This part carries a bench screwdriving machine and lies loose on the table. Datum: its underside below the belt's middle, x along the belt, y rearwards; places are x/y in mm.

M4 screws hold feet at ±305/±88, pillars at -190 and -50/120 and 245, the air inlet at 98 and 122/337, valves at 22/278 and 92/314. M3 screws hold the supply at -330/275 and 345, the controller at 145 and 235/247 and 347.

Tapping screws of 3.5 mm reach up to 8.5 mm down: ducts -370, 0 and 370/213.5 and 384.5; cross ducts -110 and 275/249 and 349; rail -259 and -145/296; cord -384/233.5 and 249.5; box 366/252 and 314; hood -368.5/233.5, -216/233.5, -216/360, -281.5/360.

The long ducts measure 790 x 25. Keep 100 mm free before the feet. Load 8.5 kg, own limit 4 kg, 30 a year.

The mass limit picks the material. A board as long as the ducts and 622 mm deep weighs about 3 kg in 9 mm plywood; in 5 mm aluminium it would weigh 6.6 kg.

Strength is no issue. Lifted by its ends with the load's 83 N and its own 30 N spread over it, the board sees 113 x 790 / 8 = 11.2 N m, or about 1.3 MPa.

Nine millimetres also gives the tapping screws their 8.5 mm without letting the points through. The M4 and M3 screws come from below, so their 18 holes are countersunk there and the board lies flat. The 20 pilot holes are 2.5 mm.

It is routed underside up, so outline, countersinks and pilots come from one set-up, and then painted. The rear edge is flush with the rear duct, and the front leaves 130 mm or so before the feet. Two spare holes, 8 and 4 mm, are in the front left part.

The part in build123d (millimetres):

```python
"""Base board."""

from build123d import *

Z = Vector(0, 0, 1)
CLEAR = {2: 2.4, 3: 3.4, 4: 4.5, 5: 5.5, 6: 6.6}
SINK = 2.24  # ISO 10642 head, in thread diameters
PILOT_D = 2.5  # for 3.5 tapping screws
BOARD_L, BOARD_FRONT, BOARD_REAR, BOARD_T = 790, -225, 397, 9
SPARE_HOLES = [(-264, -91, 8), (-253, -86, 4)]
PROFILE = 20
HALF = PROFILE / 2
FOOT_BRACKET_HOLE = 13
RAIL_Y = 65
LEG_X = 305
RAIL_OUT = RAIL_Y + HALF
PILLARS = [(x, y) for x in (-190, -50) for y in (120, 245)]
FOOT_HOLE = 18
FOOT_PITCH = 24
DUCT_Y, CROSS_DUCT_X = (213.5, 384.5), (-110, 275)
PANEL_Y = sum(DUCT_Y) / 2
DUCT_HOLES, CROSS_DUCT_HOLES = (-370, 0, 370), (-50, 50)
SUPPLY_AT = (-330, 310)
SUPPLY_HOLES = (-35, 35)
DIN_AT = (-202, 296)
DIN_HOLES = (-57, 57)
CORD_Y = 241.5
SADDLE_X = -384
SADDLE_HOLES = (-8, 8)
SADDLE_T = 2.5
HOOD_POSTS = [(-368.5, 233.5), (-216, 233.5), (-216, 360), (-281.5, 360)]
VALVES_AT = (57, 296)
MANIFOLD_HOLES = [(-35, -18), (35, 18)]
INLET_AT = (110, 355)
CONTROLLER_AT = (190, 297)
CONTROLLER_HOLES = [(x, y) for x in (-45, 45) for y in (-50, 50)]
BOX_X = (290, 356)
BOX_T = 1.5
BOX_FOOT = 16
BOX_HOLES = (252, 314)


def block(x0, x1, y0, y1, z0, z1, mode=Mode.ADD):
    with Locations(((x0 + x1) / 2, (y0 + y1) / 2, (z0 + z1) / 2)):
        Box(abs(x1 - x0), abs(y1 - y0), abs(z1 - z0), mode=mode)


def boss(start, along, d, length, end_d=None, mode=Mode.ADD):
    """A cylinder, or with end_d a cone, from start."""
    with Locations(Location(Plane(start, z_dir=along))):
        if end_d is None:
            Cylinder(d / 2, length, align=(Align.CENTER, Align.CENTER, Align.MIN), mode=mode)
        else:
            Cone(d / 2, end_d / 2, length, align=(Align.CENTER, Align.CENTER, Align.MIN), mode=mode)


def bore(start, along, d, depth, end_d=None):
    boss(start, along, d, depth, end_d, Mode.SUBTRACT)


def countersunk(start, along, d, depth):
    bore(start, along, CLEAR[d], depth)
    bore(start, along, SINK * d, (SINK * d - CLEAR[d]) / 2, CLEAR[d])


FEET = [(x, side * (RAIL_OUT + FOOT_BRACKET_HOLE)) for side in (-1, 1) for x in (-LEG_X, LEG_X)]
INLET_FEET = [(INLET_AT[0] + x, INLET_AT[1] - FOOT_HOLE) for x in (-FOOT_PITCH / 2, FOOT_PITCH / 2)]
VALVE_FEET = [(VALVES_AT[0] + x, VALVES_AT[1] + y) for x, y in MANIFOLD_HOLES]
SUPPLY_FEET = [(SUPPLY_AT[0], SUPPLY_AT[1] + y) for y in SUPPLY_HOLES]
CONTROLLER_FEET = [(CONTROLLER_AT[0] + x, CONTROLLER_AT[1] + y) for x, y in CONTROLLER_HOLES]
BOARD_BOLTS = {4: FEET + PILLARS + INLET_FEET + VALVE_FEET, 3: SUPPLY_FEET + CONTROLLER_FEET}  # from below
PANEL_SCREWS = ([(x, y, 1.5) for y in DUCT_Y for x in DUCT_HOLES] + [(x, PANEL_Y + y, 1.5) for x in CROSS_DUCT_X for y in CROSS_DUCT_HOLES]
                + [(DIN_AT[0] + x, DIN_AT[1], 1) for x in DIN_HOLES] + [(SADDLE_X, CORD_Y + y, SADDLE_T) for y in SADDLE_HOLES]
                + [(BOX_X[1] + BOX_FOOT - 6, y, BOX_T) for y in BOX_HOLES])  # x, y, thickness held
PILOTS = [(x, y) for x, y, _ in PANEL_SCREWS] + HOOD_POSTS

with BuildPart() as board:
    block(-BOARD_L / 2, BOARD_L / 2, BOARD_FRONT, BOARD_REAR, 0, BOARD_T)
    for d, places in BOARD_BOLTS.items():
        for x, y in places:
            countersunk((x, y, 0), Z, d, BOARD_T)
    for x, y, d in SPARE_HOLES + [(x, y, PILOT_D) for x, y in PILOTS]:
        bore((x, y, 0), Z, d, BOARD_T)

result = board.part
```
